- Two of these hang from the front cross tube of a robot's welded steel frame. Each guides one sliding rod of the bumper and holds the front cover.
- Datum: the front face and centre height of that tube, which is 30 mm square with a 1.5 mm wall.
- The rod slides fore and aft, 110 mm below the tube's centre, in two plastic bushes that snap into 16 mm holes in 3 mm sheet. One bush sits level with the datum face, the other as far forward as possible.
- The cover's inner face lies 77.5 mm ahead; its M5 screw enters 40 mm below the tube's centre, straight above the rod.
- Worst load: the robot drives against a wall with the bumper fully in, 610 N rearward along the rod.
- Road spray. 400 a year.

Both bushes and the cover screw need faces square to the rod, one at the tube and one at the cover. A channel folded from 3 mm steel gives exactly these: two legs 77.5 mm apart over their outer faces, joined by a web on one side. The open side leaves access to rod and screw. The wide spacing of the bushes keeps the rod from cocking.

The bracket is 139 mm high, and its top 22 mm lies against the tube for welding. At full push the moment there is 610 N × 106 mm; over 22 mm that is about 2.9 kN on a 45 mm run of weld, or some 43 MPa at a throat of 1.5 mm, as thick as the tube's wall. The weld holds, but without gussets the wall does not: the pull meets it 8 mm below the tube's top and bends it, taken as a strip clamped at its edges, with some 260 N mm per mm of width, or 700 MPa against a yield of 235 MPa. So two gussets of 3 mm plate, 30 mm long and 27 mm high, are welded between the back of the rear leg and the tube's underside, one beside the web and one near the leg's free edge. They turn the moment into upright forces in the tube's front and rear walls, 28.5 mm apart: 610 N × 95 mm / 28.5 mm, or 2.0 kN. Even if one gusset takes all of it, over the 9 mm of its plate and welds, the rear wall bears some 150 MPa. For this the gussets reach right under the rear wall, with an end 8 mm high, and the weld runs round that end and fills the gap at the tube's rounded corner.

The blank and the gussets are laser cut, and the two 16 mm seats are reamed in line after folding, because a fold's error would otherwise tilt the rod. The cover screw gets a 7 mm hole for a rivet nut.

The model, in FreeCAD:

```python
"""Nose bracket. x points forward from the tube's front face, so FORE points back to the tube here; z counts from the floor, with the tube's centre at 270."""

import FreeCAD as App
import Part
from FreeCAD import Vector

SKIN = 3.5  # the cover's wall
FASCIA_FLOOR_X = -536
BUMPER_Z = 160
FASCIA_SCREW_Z = 230
TUBE = 30
RIVET_NUT = 7
FRAME_Z = 270
END_X = 440
FRAME_TOP, FRAME_BOTTOM = FRAME_Z + TUBE / 2, FRAME_Z - TUBE / 2
FORE = Vector(-1, 0, 0)
AFT = Vector(1, 0, 0)


def rod(at, along, d, length):
    """A cylinder that starts at a point."""
    return Part.makeCylinder(d / 2, length, Vector(*at), along)


BRACKET_T, BRACKET_BACK_X, BRACKET_WEB_Y = 3, END_X + TUBE / 2, -26
NOSE_REACH = -FASCIA_FLOOR_X - SKIN - BRACKET_BACK_X
GUSSET, GUSSET_Y = (30, 27, 8), (-22.5, 13)  # length, height at the leg and at the rear end; the plates' middles, the first beside the web


def end_bracket(reach, low, screw_z, *holes):
    """A channel on an end tube, x outward from it; the outer leg carries a fascia."""
    t = BRACKET_T
    height = FRAME_TOP - 8 - low
    outside, inside = BRACKET_WEB_Y - t / 2, BRACKET_WEB_Y + t / 2
    channel = Part.makeBox(reach, 18 - outside, height, Vector(0, outside, low))
    channel = channel.cut(Part.makeBox(reach - 2 * t, 18 - inside, height, Vector(t, inside, low)))
    # the bends: inside radius t, outside radius 2 t
    for y, radius in ((outside, 2 * t), (inside, t)):
        bends = [e for e in channel.Edges
                 if abs(e.CenterOfMass.y - y) < 0.01 and abs(e.BoundBox.ZLength - height) < 0.01]
        channel = channel.makeFillet(radius, bends)
    return channel.cut([rod((reach, 0, screw_z), FORE, RIVET_NUT, t), *holes])


def make_nose_bracket():
    """The channel with its two gussets, which lie under the tube and carry the bumper's push into its rear wall."""
    (length, height, end), z = GUSSET, FRAME_BOTTOM
    bracket = end_bracket(NOSE_REACH, BUMPER_Z - 22, FASCIA_SCREW_Z, rod((0, 0, BUMPER_Z), AFT, 16, NOSE_REACH))
    gussets = []
    for y in GUSSET_Y:  # drawn 1 into the leg, for the weld that fills the gap at its bend
        points = [(1, z), (-length, z), (-length, z - end), (0, z - height), (1, z - height), (1, z)]
        profile = Part.makePolygon([Vector(px, y - BRACKET_T / 2, pz) for px, pz in points])
        gussets.append(Part.Face(profile).extrude(Vector(0, BRACKET_T, 0)))
    return bracket.multiFuse(gussets).removeSplitter()


result = make_nose_bracket()
Part.show(result)
```
